- One of two equal cheeks of the leg that holds a robot's wheel from its inboard side; 2,400 a year.
- Datum: floor z = 0, steering axis y = 0, outward positive. The cheeks' inner faces are 60 mm apart.
- Between them stands a 6 mm steel web: outboard face at y -49 up to z 165, then leaning 26° toward the axis. At the bend it has a 26 mm wide window.
- A 6 mm steel top plate, upper face at z 216, reaches out to y 39.
- Tyre: radius 100, width 67, centre at z 100 and y 0. It must not touch.
- A cable guard is held by M3 screws at (y, z) = (-57, 132) and (-51.1, 188).
- The leg takes 400 N of wheel load and 315 N sideways at the floor. Stones and water reach it.

The web alone would bend easily across its 6 mm, so the cheeks give the leg its depth. Each is a flat 6 mm blank of S355, laser-cut, tapped for the guard and welded along web and top plate. One blank serves both sides, as it has no bend and no countersink. The lower guard hole comes within 0.5 mm of the web's inboard face, so a weld fillet in that corner would run into its thread. That weld is therefore left out from z 124 to 140, 8 mm each way from the hole's middle. The bend keeps its weld.

The lower part is 13 mm deep, from y -62 to -49. At the bend the moment is 315 × 0.165 + 400 × 0.053 = 73 N·m. Both cheeks and the web beside its window give about 460 mm³, so 160 MPa. The window reaches down past the lower guard hole, where the moment is 315 × 0.132 + 400 × 0.053 = 63 N·m. The holes in the two cheeks leave about 380 mm³ there, so 165 MPa: the worst section, but still under half the yield strength.

Above the bend the cheek follows the web's 26° and then runs outward as an arm 15 mm deep. Its lower edge at z 201 looks close to a tyre that reaches 200. But the cheek stands 30 mm off the wheel's middle, where the tyre has already dropped to 195, so over 5 mm is left.

CAD program (FreeCAD, mm):

```python
"""Leg side. Drawn flat: x is outward, y is up."""

import math
import FreeCAD as App
import Part
from FreeCAD import Vector

LEG_T = 6
LEG_FOOT = 76
LEG_TOP = 216
LEG_TIP = 39
LEG_ARM = 15
LEG_IN, WEB_Y, KNEE_Z, WEB_KNEE_Z, LEG_SLANT, WEB_R = -62, -49, 176, 165, 26, 14
SLANT = math.tan(math.radians(LEG_SLANT))
GUARD_SCREWS = [(LEG_IN + 5, 132), (LEG_IN + 5 + (188 - KNEE_Z) * SLANT, 188)]  # the web's inboard weld stops beside the lower one, from z 124 to 140


def outline(points):
    """A flat face through corners (x, y, radius)."""
    corners = [Vector(x, y, 0) for x, y, r in points]
    arcs = []
    for i, corner in enumerate(corners):
        r = points[i][2]
        back = (corners[i - 1] - corner).normalize()
        ahead = (corners[(i + 1) % len(corners)] - corner).normalize()
        half = back.getAngle(ahead) / 2
        reach = r / math.tan(half)
        middle = corner + (back + ahead).normalize() * (r / math.sin(half) - r)
        arcs.append((corner + back * reach, middle, corner + ahead * reach))
    edges = []
    for i, (start, middle, end) in enumerate(arcs):
        edges.append(Part.Arc(start, middle, end).toShape())
        edges.append(Part.LineSegment(end, arcs[(i + 1) % len(arcs)][0]).toShape())
    return Part.Face(Part.Wire(edges))


under = LEG_TOP - LEG_ARM
side = outline([(LEG_IN, LEG_FOOT, 2), (WEB_Y, LEG_FOOT, 2), (WEB_Y, WEB_KNEE_Z, WEB_R), (WEB_Y + (under - WEB_KNEE_Z) * SLANT, under, 3),
                (LEG_TIP, under, 2), (LEG_TIP, LEG_TOP, 1), (LEG_IN + (LEG_TOP - KNEE_Z) * SLANT, LEG_TOP, 1), (LEG_IN, KNEE_Z, 1)]).extrude(Vector(0, 0, LEG_T))
for x, y in GUARD_SCREWS:
    side = side.cut(Part.makeCylinder(3 / 2, LEG_T + 2, Vector(x, y, -1)))

result = side
Part.show(result)
```
